- Job: cover the microphone in each ear of a robot's head, and look like a dark, shiny ear.
- Seat: a round recess, 32.4 mm in diameter, with a flat floor and a straight wall 1.5 mm high that then flares outward.
- The microphone is 9.7 mm in diameter. Its face is level with the recess's floor, at the centre.
- Speech from a child in front must get through, but a child's finger must not reach the microphone.
- No screws; the piece is not removed in service.
- Light touch only, indoors.
- 60 a year.

A plain disc does the job. Black acrylic sheet is glossy as bought, so it needs no paint, and a laser cuts outline and hole in one pass.

The disc is 32 mm across, which leaves 0.2 mm all round for glue in the recess. It is 2 mm thick, so it fills the straight wall and stands 0.5 mm into the flare, where the edge is still sheltered.

One 2.5 mm hole in the centre lets sound through to the microphone right behind it. It is too small for a finger, and the rest of the disc covers the microphone's rim.

CAD program (OpenSCAD, mm):

```openscad
// Ear disc.

$fn = 96;

ear_disc_d = 32;
ear_disc_t = 2;
bore_d = 2.5;
eps = 0.01;

// A round piece on z = 0 with a hole through its centre.
module ring(bore, outside, length) {
    difference() {
        cylinder(d = outside, h = length);
        translate([0, 0, -eps])
            cylinder(d = bore, h = length + 2 * eps);
    }
}

ring(bore_d, ear_disc_d, ear_disc_t);
```
